In a two-stage planetary gearbox, this piece collects the torque of the first stage's three planets and hands it to the sun gear of the second. The planets' pins have 8 mm feet, stand 24 mm from the axis at 120° to each other, and are supported at this end only. The sun ends in a hexagon 15.03 mm across flats, 3 mm long, which must sit without play.

The motor's peak of 8.3 N m becomes 34.6 N m here, and it reverses at every step of a walking robot. Along the axis there is 3.3 mm between the second stage and the planets' washers; the ring gear's teeth leave 71 mm in diameter. It runs in grease. Yearly need: 180.

With 3.3 mm of axial room, the carrier can only be a plate. I mill it 3 mm thick from 42CrMo4.

Torque decides the material. On a 3 mm hexagon, 34.6 N m presses the flats near their corners with about 310 MPa, which tempered steel bears and aluminium would not for long. The hexagon is broached to 15.00 mm and the sun, 0.03 mm larger, pressed in, so that reversals find no play.

The pin holes are reamed to 7.97 mm, a press fit for the 8 mm feet. Each pin passes on 34.6 / (3 × 0.024) = 480 N. Round each hole I keep a 9 mm radius, 5 mm of metal, and join the three rounds by straight edges. The rounded triangle reaches 33 mm from the axis and clears the ring gear's teeth by 2.5 mm.

CAD program (build123d, mm):

```python
"""First carrier. Origin on the axis, at the gearbox's output face; the plate's side toward the second stage is at z = -23.5."""

import math
from collections import namedtuple
from build123d import *

PRESS = 0.03
MODULE = 1
SUN_TEETH = 23
PLANET_TEETH = 25
ORBIT = MODULE * (SUN_TEETH + PLANET_TEETH)
CARRIER_FACE = -12.5
CARRIER_PLATE_T = 2
CARRIER_T = 3
SHIM_T = 0.3
END_PLAY = 0.05
Stage = namedtuple("Stage", "planet needles z width pin needle_d needle_l")  # z: the planets' front
SECOND = Stage("Planet", "Needle bearing 8", CARRIER_FACE - SHIM_T - END_PLAY, 8, 8, 2.5, 7.8)
POSTS_Z = SECOND.z - SECOND.width - END_PLAY - SHIM_T
CARRIER_Z = POSTS_Z - CARRIER_PLATE_T - SHIM_T
PLANET_PIN, SUN_HEX, PLANET_ANGLES = SECOND.pin, 15, (30, 150, 270)
CUT = Mode.SUBTRACT
X, Y, Z = Vector(1, 0, 0), Vector(0, 1, 0), Vector(0, 0, 1)
WAYS = {"x": X, "y": Y, "z": Z}


def polar(radius, angle):
    return radius * math.cos(math.radians(angle)), radius * math.sin(math.radians(angle))


def circle_of(count, pcd, start=0, centre=(0, 0)):
    return [(centre[0] + u, centre[1] + v) for u, v in (polar(pcd / 2, start + k * 360 / count) for k in range(count))]


def level(axis, at):
    """The sketch plane across an axis. Its coordinates are (y, z), (x, z) or (x, y)."""
    return {"x": Plane.YZ.offset(at), "y": Plane.XZ.offset(-at), "z": Plane.XY.offset(at)}[axis]


def outline(corners, chamfer=False):
    """A face through (u, v) corners; a third number is the corner's radius, or its chamfer."""
    spots, ends = [Vector(*c[:2]) for c in corners], []
    for k, c in enumerate(corners):
        p, size = spots[k], c[2] if len(c) > 2 else 0
        a, b = (spots[k - 1] - p).normalized(), (spots[(k + 1) % len(spots)] - p).normalized()
        half = math.radians(a.get_angle(b)) / 2
        back = size if chamfer or not size else size / math.tan(half)
        crown = p + (a + b).normalized() * (size / math.sin(half) - size) if size and not chamfer else None
        ends.append((p + a * back, crown, p + b * back))
    edges = []
    for (start, crown, end), following in zip(ends, ends[1:] + ends[:1]):
        if (end - start).length > 1e-6:
            edges.append(Edge.make_three_point_arc(start, crown, end) if crown is not None else Edge.make_line(start, end))
        if (following[0] - end).length > 1e-6:
            edges.append(Edge.make_line(end, following[0]))
    return Face(Wire(edges))


def belt(wheels):
    """The face inside a belt laid anticlockwise round (u, v, radius); a negative radius makes a hollow, 0 a corner."""
    runs, edges = [], []
    for (u, v, r), (p, q, s) in zip(wheels, wheels[1:] + wheels[:1]):
        angle = math.atan2(q - v, p - u) - math.acos((r - s) / math.hypot(p - u, q - v))
        out = Vector(math.cos(angle), math.sin(angle))
        runs.append((Vector(u, v) + out * r, Vector(p, q) + out * s))
    for k, (start, end) in enumerate(runs):
        if wheels[k][2]:
            edges.append(Edge.make_tangent_arc(runs[k - 1][1], runs[k - 1][1] - runs[k - 1][0], start))
        edges.append(Edge.make_line(start, end))
    return Face(Wire(edges))


def prism(faces, axis, start, end, mode=Mode.ADD):
    """Extrudes a sketch, or a list of them, along an axis from one level to another."""
    faces = faces if isinstance(faces, list) else [faces]
    extrude([level(axis, min(start, end)) * f for f in faces], amount=abs(end - start), dir=WAYS[axis], mode=mode)


def seat(at, out, across=None):
    """A place on a face, its z pointing out of the work: holes and their screws share it."""
    return Location(Plane(at, x_dir=across, z_dir=out))


def seats(points, axis, at, way=1):
    return [seat(level(axis, at).from_local_coords(p), WAYS[axis] * way) for p in points]


def sink(places, profile):
    tool = Solid.revolve(Plane.XZ * outline([(0, profile[0][1]), *((d / 2, z) for d, z in profile), (0, profile[-1][1])]), 360, Axis.Z)
    add([p * tool for p in places], mode=CUT)


def holes(places, d, depth, above=0):
    sink(places, [(d, above), (d, -depth)])


SUN_CORNERS = SUN_HEX / math.cos(math.pi / 6)
PLANET_POINTS = [polar(ORBIT / 2, a) for a in PLANET_ANGLES]

with BuildPart() as piece:
    prism(belt([(*p, 9) for p in PLANET_POINTS]), "z", CARRIER_Z - CARRIER_T, CARRIER_Z)
    holes(seats(PLANET_POINTS, "z", CARRIER_Z), PLANET_PIN - PRESS, CARRIER_T)
    prism(outline(circle_of(6, SUN_CORNERS)), "z", CARRIER_Z - CARRIER_T, CARRIER_Z, CUT)

result = piece.part
```
